Each slot of a small motor's stator needs insulation between the copper and the steel, at 240 V and with the winding at up to 140 °C. The slot lies between two parallel-sided teeth, 7.5 mm wide and 30° apart. Measured from the shaft's axis along a tooth's middle, it runs from 28.3 mm, behind the tooth's shoe, to 39.5 mm at the yoke; its corners are R0.5 and its mouth between the shoes is 2.5 mm wide. The stack is 63 mm long, and the slot runs on with the same outline through a 2.6 mm insulator at each end. Wire of 0.8 mm is wound in through the mouth by a needle, and a separate strip closes the mouth afterwards. With twelve slots a motor, that is 72,000 a year.

The section is the same all along, so the liner is a thin extruded profile cut to length. At 72,000 a year nobody then has to fold film into slots. PPSU stays stiff well above 140 °C.

The wall is 0.5 mm and follows the slot's outline, with outside corners of R0.7 that seat clear of the slot's R0.5. It is open at the mouth, so it can be squeezed a little and slid in from the end.

Its two flaps run 0.25 mm past the tips of the shoes. They keep the wound wire off the shoes' steel edges, and about 2 mm of mouth stays open for the needle.

The length is 68.2 mm: the stack plus both insulators. The liner so ends 2.6 mm beyond the steel on each side, and a leakage path there has to go round its edge.

The part in build123d (millimetres):

```python
"""Slot liner."""

from math import cos, radians, sin, tan
from build123d import *

SLOTS, SHEETS, SHEET_T = 12, 180, 0.35
STACK_L = SHEETS * SHEET_T
TOOTH_W = 7.5
SHOE_X = 28.3
YOKE_X = 39.5
SLOT_MOUTH = 2.5
INSULATOR_T = 2.6
LINER_T, LINER_R, LINER_LIP, LINER_L = 0.5, 0.2, 0.25, STACK_L + 2 * INSULATOR_T


def bent_strip(back, thickness, inner_r):
    """The section of a strip that is bent one way only, from the corners of its outer face."""
    with BuildSketch() as section:
        with BuildLine():
            FilletPolyline(*back, radius=inner_r + thickness)
            turns_left = (Vector(back[1]) - Vector(back[0])).cross(Vector(back[2]) - Vector(back[1])).Z > 0
            offset(amount=thickness, side=Side.LEFT if turns_left else Side.RIGHT)
        make_face()
    return section.sketch


def slot_wall():
    """One half of a slot, which lies on +x: the shoe's tip, the two corners at the tooth and the slot's bottom."""
    half = radians(180 / SLOTS)
    shoe, yoke, side = SHOE_X, YOKE_X, TOOTH_W / 2
    on_tooth = [(shoe, shoe * tan(half) - SLOT_MOUTH / 2 / cos(half)), (shoe, side), (yoke, side), (yoke, yoke * tan(half))]
    return [(x * cos(half) + y * sin(half), y * cos(half) - x * sin(half)) for x, y in on_tooth]


def liner_back():
    """The liner's outer face, which lies on the slot's wall; its two flaps run on past the shoes' tips."""
    tip, shoe, *rest = slot_wall()
    flap = Vector(tip) + (Vector(tip) - Vector(shoe)).normalized() * LINER_LIP
    half = [(flap.X, flap.Y), shoe, *rest]
    return half + [(x, -y) for x, y in half[-2::-1]]


with BuildPart() as liner:
    extrude(bent_strip(liner_back(), LINER_T, LINER_R), LINER_L, (0, 0, 1))

result = liner.part
```
